- Fixed drum for a wrap spring that holds an actuator's screw at rest.
- The spring presses outward on it: 48 mm outside when fitted, 20.9 mm long, hard steel, sliding whenever the motor runs.
- The drum sits in a 54.00 mm bore in an aluminium casting, against a shelf at its front. The casting grips the first 15 mm.
- A gear's face turns 22 mm behind the shelf.
- It must pass 14.3 N m into the casting without slipping, from -40 °C up to 120 °C beside a warm motor.
- Greased. 20,000 a year.

Hard wire slides on this bore at every stroke, so the drum is bearing steel, turned, hardened to 60 HRC and ground to 48 mm.

Heat is the risk for its seat, because aluminium grows more than steel. The outside is 54.09 mm, 0.09 mm over the casting's bore. A 100 K rise takes about 10 × 10⁻⁶ × 54 × 100 = 0.054 mm of that, and nearly 0.04 mm stays. The outside is also knurled, so that the torque doesn't hang on friction alone.

A 1 mm taper at the front leads it into the casting, and a short chamfer at the rear mouth leads the spring in. The length of 21.4 mm covers the whole coil and stays 0.6 mm short of the gear.

The model, in CadQuery:

```python
"""Brake sleeve."""

import cadquery as cq

DRUM_D = 48
SLEEVE_FIT = 54.09
SLEEVE_L = 21.4


def turned(*points):
    """A body of revolution about Z from (diameter, z) points."""
    half = cq.Workplane("XZ").polyline([(d / 2, z) for d, z in points]).close()
    return half.revolve(360, (0, 0, 0), (0, 1, 0))


# knurled outside
sleeve = turned(
    (DRUM_D, 0),
    (SLEEVE_FIT - 0.8, 0),
    (SLEEVE_FIT, 1),
    (SLEEVE_FIT, SLEEVE_L),
    (DRUM_D + 0.8, SLEEVE_L),
    (DRUM_D, SLEEVE_L - 0.4),
)

result = sleeve
```
